Three of these set a hanging camera head plumb under a sloping truss, and carry it.

- Datum: the upper face of a fixed disc, 16 mm thick, with a 12.5 mm hole.
- Spherical washer pairs lie in both its faces and stand 1.7 mm proud; a round M10 nut, 10 mm high, clamps from below.
- The hanging disc's top is 43 mm below the datum. It is 14 mm thick and tapped M10, with a 5 mm jam nut on top.
- Adjustment: 3 mm up or down from there.
- The screw must not come out of the hanging disc, even with every nut loose. A clip for a 7 mm groove, 0.9 mm thick, is to hand.
- Below that disc, a hub flange passes 10 mm from the screw's axis.
- Load up to 1.6 kN each. Turned by hand. 60 a year.

The screw is fixed in height by its head on the upper washers, and turning it moves the hanging disc. The head is a 30 mm knob, 10 mm high, tapering at the top, with two flats, 27 mm apart, for a spanner. Fingers can't turn a smooth rim under full load: raising 1.6 kN takes about 0.2 x 1,600 N x 10 mm = 3.2 N m, or 213 N at the rim. On a spanner 200 mm long it takes 16 N.

The M10 thread runs to 61 mm below the knob, 2.3 mm past the hanging disc. Beyond it an 8 mm tip has a groove, 7 mm across and 0.95 wide, starting at 62.5 mm. With the clip in, the disc can sink 3.8 mm and then stops with about 12 mm of thread still engaged. The 14 mm clip clears the flange by 3 mm.

Stress in the thread is 1,600 / 58 = 28 MPa, so C45 is ample. The screw is turned from one bar, knob included, because a pressed-on knob would be one more joint in the hanging load's path. The long shank needs a tailstock, and the flats are milled afterwards.

The model, in CadQuery:

```python
"""Levelling screw. z = 0 is the knob's underside, 1.7 mm above the fixed disc's upper face."""

import cadquery as cq

KNOB_D = 30
KNOB_H = 10
KNOB_FLATS = 27  # across the two flats, for a spanner

LEVEL_L, LEVEL_TIP, LEVEL_GROOVE = 61, 65, (-63.45, -62.5)
LEVELLING_SCREW = [
    (0, -LEVEL_TIP),
    (3.7, -LEVEL_TIP),
    (4, 0.3 - LEVEL_TIP),
    (4, LEVEL_GROOVE[0]),
    (3.5, LEVEL_GROOVE[0]),
    (3.5, LEVEL_GROOVE[1]),
    (4, LEVEL_GROOVE[1]),
    (4, -LEVEL_L),
    (5, 1 - LEVEL_L),
    (5, 0),
    (KNOB_D / 2, 0),
    (KNOB_D / 2, KNOB_H - 4),
    (KNOB_D / 2 - 6, KNOB_H),
    (0, KNOB_H),
]

screw = cq.Workplane("XZ").polyline(LEVELLING_SCREW).close().revolve(360, (0, 0, 0), (0, 1, 0))

# the knob's flats
flats = (
    cq.Workplane("XY")
    .rarray(KNOB_FLATS + KNOB_D, 1, 2, 1)
    .box(KNOB_D, KNOB_D, 2 * KNOB_H)
)

result = screw.cut(flats)
```
